The plastic covers of a driverless vehicle are held at their sides by screws, and slide off lengthwise once these are out. Each pair of screws needs a firm anchor on the chassis.

Measured from the vehicle's centre plane and from the top of its steel floor plate:

- Cover wall: 3.5 mm thick, leaning inwards by 2.5 degrees towards the top. Its inner face is 364 out at a height of 45.
- Cover screws: M5 x 10, 60 apart, at a height of 45, driven from outside. There is no access behind them.
- Floor plate: edge 366 out; M5 threads 340 out, 60 apart.
- A 16 mm post stands 320 out, between the two threads.
- Someone may lean on the cover with 200 N.
- Nothing may catch the cover as it slides.
- 1,200 a year, for dry indoor use.

An angle bent from 6 mm S235 is foot, wall and nut in one. At 6 mm the upright holds seven turns of M5 thread, so the cover screws need no nut behind them.

The foot starts 330 out, 2 mm clear of the post. Its two screws are countersunk, and the 8 mm inside bend radius leaves them a flat to sit on. The upright is 58 high and is bent to the wall's 2.5 degree lean, so the cover lies flat on it and slides along without catching. Its threads are cut square to that face.

At 80 wide, each thread has 7.5 mm of steel beside it. A push of 200 N at a height of 45 bends the section with 9 N m on 480 mm³, or 19 MPa. The blank is laser-cut and the finished bracket zinc-plated.

The model, in CadQuery:

```python
"""Cover bracket."""

import math
import cadquery as cq

SHELL_BOTTOM, SHELL_KNEE, SHELL_TOP = 55, 190, 272
SHELL_ROWS = [(SHELL_BOTTOM, 521, 369), (SHELL_KNEE, 515, 363), (SHELL_TOP, 491, 359)]  # height, end radius, half width
SHELL_WALL = 3.5
LEAN = math.atan2(SHELL_ROWS[0][1] - SHELL_ROWS[1][1], SHELL_KNEE - SHELL_BOTTOM)  # radians
COVER_SCREW_PITCH = 60
COVER_SCREW_Z = 85
FLOOR_Z, PLATE = 30, 10
FLOOR_TOP = FLOOR_Z + PLATE
STAND, STAND_BEND = 6, 8  # thickness and inside bend radius
CLEAR = {3: 3.4, 4: 4.5, 5: 5.5, 6: 6.6, 8: 9, 10: 11}
SUNK = 2.24  # ISO 10642 head, in diameters


def skirt(z):
    """End radius and half width of the skin below the knee."""
    return [size - (z - SHELL_BOTTOM) * math.tan(LEAN) for size in SHELL_ROWS[0][1:]]


def wall_inside(z):
    """How far out the side wall's inner face stands at that height."""
    return skirt(z)[1] - SHELL_WALL


def upright_middle(z):
    """How far out the middle of the bracket's upright stands, at a height above the floor."""
    return wall_inside(z + FLOOR_TOP) - STAND / 2


COVER_BRACKET_TOP, COVER_BRACKET_WIDTH = 98, COVER_SCREW_PITCH + 20
COVER_BRACKET_BOLTS = [(-COVER_SCREW_PITCH / 2, 340), (COVER_SCREW_PITCH / 2, 340)]

# the angle's section as (y, z) points, with sharp bends
top = COVER_BRACKET_TOP - FLOOR_TOP
across, rise = STAND / 2 * math.cos(LEAN), STAND / 2 * math.sin(LEAN)
outer_bend = (upright_middle(0) + STAND / 2 / math.cos(LEAN), 0)
inner_bend = (upright_middle(STAND) - STAND / 2 / math.cos(LEAN), STAND)
section = [
    (330, 0),
    outer_bend,
    (upright_middle(top) + across, top + rise),
    (upright_middle(top) - across, top - rise),
    inner_bend,
    (330, STAND),
]

bracket = (
    cq.Workplane("YZ")
    .polyline(section)
    .close()
    .extrude(COVER_BRACKET_WIDTH / 2, both=True)
    .edges(cq.selectors.NearestToPointSelector((0, *outer_bend)))
    .fillet(STAND_BEND + STAND)
    .edges(cq.selectors.NearestToPointSelector((0, *inner_bend)))
    .fillet(STAND_BEND)
)

# round corners at both ends
bracket = bracket.faces("<Y or >Z").edges("not |X").fillet(4)

# countersunk screws in the foot
bracket = (
    bracket.copyWorkplane(cq.Workplane("XY", origin=(0, 0, STAND)))
    .pushPoints(COVER_BRACKET_BOLTS)
    .cskHole(CLEAR[5], SUNK * 5, 90)
)

# tapped holes square to the leaning upright
tap_plane = cq.Plane(
    origin=(0, wall_inside(COVER_SCREW_Z), COVER_SCREW_Z - FLOOR_TOP),
    xDir=(1, 0, 0),
    normal=(0, math.cos(LEAN), math.sin(LEAN)),
)
taps = (
    cq.Workplane(tap_plane)
    .workplane(offset=1)
    .pushPoints([(-COVER_SCREW_PITCH / 2, 0), (COVER_SCREW_PITCH / 2, 0)])
    .circle(5 / 2)
    .extrude(-(STAND + 2))
)

result = bracket.cut(taps)
```
